- Closes a server's rear above the port panel and holds the bracket of one low-profile expansion card, which lies flat.
- Datum: x from the upright plate that carries the card's riser; y forward from the chassis's rear face; z up from its underside.
- Port panel: 1 mm thick, top at z = 62, with a screw hole at x = 77, z = 57. The frame lies against its inner face.
- Card bracket: 79.2 x 18.42 mm, x 2.8 to 82, middle at z = 72. Its flange turns rearward at x = 82 and takes an M3 screw at y = -5.
- Riser plate: flange at the top, upper face at z = 84.5, x 3 to 10, y 3 to 19.
- Cover: underside at z = 86.5; it needs electrical contact with this part.
- Two in each server, 4,000 a year

The frame joins three neighbours and must conduct to the cover, so bare 1 mm galvanised sheet fits. It is turret punched, because it needs formed thread collars and small repeated slots, and then bent.

- **Rear wall:** z 61 to 85.5, against the port panel's inner face, which it overlaps by 1 mm. A tab reaches down to the panel's screw hole.
- **Window:** 65 x 13 mm. The card's bracket rests on 2.7 mm above and below it.
- **Side flange:** turned rearward at x = 82 for the bracket's flange. A collar gives the M3 screw 2.1 mm of thread in 1 mm sheet.
- **Top flange:** 17.5 mm deep, on the riser plate, held by two countersunk rivets. Three pairs of slots hold sprung grounding fingers that touch the cover. The four tongues cut between them lie flat, 1 mm below the cover, and add no contact; they should be left out, which saves their punching.

The model, in FreeCAD:

```python
"""Slot frame. The chassis's rear face lies at y = -400 here; x and z are as in the brief."""

import math

import FreeCAD as App
import Part
from FreeCAD import Vector

T = 1  # sheet, and its inside bend radius
BEND = 2 * T
END = 400
TOP = 85.5
RIVET_HOLE = 3.1
RIVET_HEAD = 5.1
COLLAR_H = 1.1
FINGER_SPAN = 9
PORT_TOP = 62
FRAME_W = 82
FRAME_FOOT = 61
COVER_Z = 72
FRAME_FINGERS, FRAME_SCREW = [(18.5 + 27 * k, -390) for k in range(3)], (77, 57)
FRAME_RIVETS = [(5.5, y) for y in (-386, -393)]
COVER_SCREW = (-405, COVER_Z)


def prism(start, steps, direction):
    """Extruded closed outline. A step is a point to draw a line to, or an arc's (middle, end)."""
    edges, here = [], start
    for step in steps + [start]:
        if isinstance(step, tuple):
            middle, end = step
            edges.append(Part.Arc(here, middle, end).toShape())
        else:
            end = step
            edges.append(Part.LineSegment(here, end).toShape())
        here = end
    return Part.Face(Part.Wire(edges)).extrude(direction)


def collar(body, point, inward):
    """Extruded and tapped M3, behind the sheet whose outer face holds the point."""
    peg = Part.makeCylinder((3 + T) / 2, T + COLLAR_H, point, inward)
    hole = Part.makeCylinder(3 / 2, 3, point, inward)
    return body.fuse(peg).cut(hole)


def tongue(l, w):
    """The U-shaped cut round a flat tongue, its tip toward -y."""
    r, inner = w / 2, w / 2 - 1.2
    bottom = r - l / 2
    return prism(
        Vector(-r, l / 2, TOP),
        [
            Vector(-r, bottom, TOP),
            (Vector(0, bottom - r, TOP), Vector(r, bottom, TOP)),
            Vector(r, l / 2, TOP),
            Vector(inner, l / 2, TOP),
            Vector(inner, bottom, TOP),
            (Vector(0, bottom - inner, TOP), Vector(-inner, bottom, TOP)),
            Vector(-inner, l / 2, TOP),
        ],
        Vector(0, 0, -T),
    )


y, edge = T - END, FRAME_W - BEND
c = math.sqrt(0.5)  # middle of a quarter bend, per unit of radius

# top and rear wall
bend_y, bend_z = y + BEND, TOP - BEND
frame = prism(
    Vector(0, y + 17.5, TOP),
    [
        Vector(0, bend_y, TOP),
        (Vector(0, bend_y - BEND * c, bend_z + BEND * c), Vector(0, y, bend_z)),
        Vector(0, y, FRAME_FOOT),
        Vector(0, y + T, FRAME_FOOT),
        Vector(0, y + T, bend_z),
        (Vector(0, bend_y - T * c, bend_z + T * c), Vector(0, bend_y, TOP - T)),
        Vector(0, y + 17.5, TOP - T),
    ],
    Vector(edge, 0, 0),
)

# screw tab
tab_x, tab_z = FRAME_SCREW[0] - 3.3, FRAME_SCREW[1] - 4
tab = Part.makeBox(edge - tab_x, T, FRAME_FOOT - tab_z, Vector(tab_x, y, tab_z))

# side flange
z = PORT_TOP + 1
bend_y = y + T - BEND
flange = prism(
    Vector(FRAME_W, y - 11, z),
    [
        Vector(FRAME_W, bend_y, z),
        (Vector(edge + BEND * c, bend_y + BEND * c, z), Vector(edge, y + T, z)),
        Vector(edge - 3, y + T, z),
        Vector(edge - 3, y, z),
        Vector(edge, y, z),
        (Vector(edge + T * c, bend_y + T * c, z), Vector(FRAME_W - T, bend_y, z)),
        Vector(FRAME_W - T, y - 11, z),
    ],
    Vector(0, 0, 81 - PORT_TOP - 1),
)
frame = frame.fuse(tab).fuse(flange).removeSplitter()

# windows in the rear wall
cuts = [
    Part.makeBox(65, T, 13, Vector(44 - 65 / 2, y, COVER_Z - 13 / 2)),
    Part.makeBox(5, T, 11, Vector(5 - 5 / 2, y, COVER_Z - 11 / 2)),
]

# finger slots and flat tongues in the top
for px, py in FRAME_FINGERS:
    for s in (-1, 1):
        corner = Vector(px - 5 / 2, py + s * FINGER_SPAN / 2 - 1, TOP - T)
        cuts.append(Part.makeBox(5, 2, T, corner))
for x in (26.5, 37.5, 53.5, 64.5):
    cuts.append(tongue(10, 5).translated(Vector(x, -390, 0)))

# rivet holes, countersunk 120 degrees
down = Vector(0, 0, -1)
head_depth = RIVET_HEAD / 2 / math.tan(math.radians(120 / 2))
for px, py in FRAME_RIVETS:
    point = Vector(px, py, TOP)
    cuts.append(Part.makeCylinder(RIVET_HOLE / 2, 2.2, point, down))
    cuts.append(Part.makeCone(RIVET_HEAD / 2, 0, head_depth, point, down))

for tool in cuts:
    frame = frame.cut(tool)

frame = collar(frame, Vector(FRAME_SCREW[0], y, FRAME_SCREW[1]), Vector(0, 1, 0))
frame = collar(frame, Vector(FRAME_W, *COVER_SCREW), Vector(-1, 0, 0))

result = frame.removeSplitter()
Part.show(result)
```
